Feathers that sweep the floor round a cat toy need a carrier, and each toy ships with three, one fitted and two spare, so 180,000 are made a year. It hangs on a spindle whose end is a hexagon 5 mm across flats and 6.4 mm long, with a hole for a 2.2×8 mm screw (head 4.2 mm across, 1.8 mm high) that the owner drives from below. From the spindle's end, the floor is 9 mm down and a fixed collar with a 9.8 mm bore hangs to 5 mm above; it carries two opposite feather tufts with stems 5.7 mm thick and 7.5 mm long, and a clutch limits the torque to 55 mN m when a cat holds them.

Cats wear feathers out, so the whole carrier is the spare part and has to be cheap and quick to fit: one ABS moulding, held by one screw.

The hub is 8.6 mm across and 12 mm high. Its 5.15 mm hexagon takes the torque, so the screw only holds it up. A 1.6 mm web lies under the spindle's end, and the screw head sits in a recess below it, clear of the floor. The hub's upper end reaches 1 mm into the collar, which keeps hair from the gap.

Two 4 mm arms lead to sockets 9 mm across, for an overall length of 58 mm. The sockets keep 4.5 mm off the floor. Each bore is 5.8 mm wide and 9 mm deep, which leaves room for glue round and behind the stem.

If a cat holds one tuft against the full 55 N mm, the arm sees at most 55 / 6.3 = 9 MPa. The bar parts along its arms in the tool, and a slide from each end forms the sockets.

The part in CadQuery (millimetres):

```python
"""Rotor bar. The hub's hexagon opens to +z, the feather sockets to +x and -x."""

import math
import cadquery as cq

SMALL_CLEAR = 2.5
HEX = 5
HEX_PLAY = 0.15
HUB_WEB = 1.6
BAR_L, BAR_D, BAR_HUB_D, BAR_HUB_L = 58, 4, 8.6, 12
SOCKET_D, SOCKET_L = 9, 11
QUILL_BORE, QUILL_L = 5.8, 8  # seat of a tuft's stem; the bore runs 1 deeper


def tan(degrees):
    return math.tan(math.radians(degrees))


def turned(points):
    """Revolves a profile of (radius, z) points about the z axis."""
    return cq.Workplane("XZ").polyline(points).close().revolve(360, (0, 0), (0, 1))


def lead_in(d, z, size=0.3):
    """Cutter that chamfers the mouth of a hole that runs from z downward."""
    r, depth = d / 2 + size, size + 0.1
    return turned([(0, z), (r, z), (r - depth, z - depth), (0, z - depth)])


top = BAR_HUB_L / 2
hub_r = BAR_HUB_D / 2 - top * tan(1)
hub = turned([(0, -top), (hub_r, -top), (BAR_HUB_D / 2, 0), (hub_r, top), (0, top)])

end = BAR_L / 2
socket_x = end - SOCKET_L
arm = (
    cq.Workplane("XY")
    .polyline(
        [
            (0, 0),
            (0, BAR_D / 2),
            (socket_x - 0.2, BAR_D / 2),
            (socket_x - 0.2, SOCKET_D / 2 - 0.8 * tan(72)),
            (socket_x + 0.6, SOCKET_D / 2),
            (end, SOCKET_D / 2),
            (end, QUILL_BORE / 2),
            (end - QUILL_L - 1, QUILL_BORE / 2),
            (end - QUILL_L - 1, 0),
        ]
    )
    .close()
    .revolve(360, (0, 0), (1, 0))
)

hexagon = (
    cq.Workplane("XY")
    .polygon(6, (HEX + HEX_PLAY) / math.cos(math.radians(30)))
    .extrude(top)
)
screw_hole = turned(
    [
        (0, -top),
        (5.2 / 2, -top),
        (5.2 / 2 - (top - HUB_WEB) * tan(1), -HUB_WEB),
        (SMALL_CLEAR / 2, -HUB_WEB),
        (SMALL_CLEAR / 2, 0),
        (0, 0),
    ]
)

result = (
    hub.union(arm)
    .union(arm.mirror("YZ"))
    .cut(hexagon)
    .cut(lead_in(HEX + 1, top))
    .cut(screw_hole)
)
```
